- Job: covers the battery opening on top of a robot's rear box; opened at every charge, often in rain.
- Datum: centre of the box's top; x forward, mm.
- The opening lies between lips whose edges are at y ±90; the lips are flat out to y ±113. The rear wall's outer face is at x −93. A fixed panel begins at x 51, with its top 3 above the lips.
- The door closes on 6 mm wide foam tape, 2 thick, squeezed to 1.4. In front it lies on a sill that is flush with the lips, and the lock's cam catches under this sill. The tape's outer edges lie at y ±102, x −92 and x 50.
- Hinge leaf underneath, 2 thick, held by M3 × 5 screws at x −81, y ±60.
- Cam lock with an M16 × 1 body, 6 long, at x 34, y 10.
- The tape pushes up with roughly 150 N in all.
- 60 a year.

The door only has to stay flat on its tape and hold two fittings, so a plain plate will do. I cut it by laser from 3 mm 5052 and powder coat it. Folded edges would stiffen it, but they would need room that the lips and the fixed panel don't leave.

It measures 142 × 212 mm with 3 mm corners. Each side reaches 4 mm beyond the tape, which keeps direct rain off the foam, and still ends on the flat of the lip. In front, 1 mm remains to the fixed panel.

The thickness comes from the threads. Three millimetres give six turns for the hinge's M3 screws, which end flush after passing the 2 mm leaf, and three turns for the M16 × 1 lock. Both fittings therefore go straight into the plate, with no nuts to foul the tape.

The model, in build123d:

```python
"""Door, as it lies shut: x and y from the centre of the box, z from the door's underside, which is 1.4 above the box's top."""

from build123d import *

SHEET = 3
BOX_L = 186
BOX_H = 94
DOOR_L = 143
DOOR_W = 212
LOCK_AT = (34, 10)
DOWN = (Align.CENTER, Align.CENTER, Align.MAX)
CUT = Mode.SUBTRACT


def top(z):
    return Plane.XY.offset(z)


def holes(face, points, d, depth):
    with Locations(face), Locations(*points):
        Cylinder(d / 2, depth, align=DOWN, mode=CUT)


def plate_outline(length, width, corner=4, at=(0, 0)):
    with BuildSketch() as sketch, Locations(at):
        RectangleRounded(length, width, corner)
    return sketch.sketch


HINGE_SCREWS = [(-60, BOX_H - 14), (60, BOX_H - 14)]
DOOR_SCREWS = [(12 - BOX_L / 2, y) for y, _ in HINGE_SCREWS]

with BuildPart() as door:
    extrude(plate_outline(DOOR_L - 1, DOOR_W, 3, ((DOOR_L + 1 - BOX_L) / 2, 0)), SHEET)
    holes(top(SHEET), [LOCK_AT], 16, SHEET)
    holes(top(SHEET), DOOR_SCREWS, 3, SHEET)

result = door.part
```
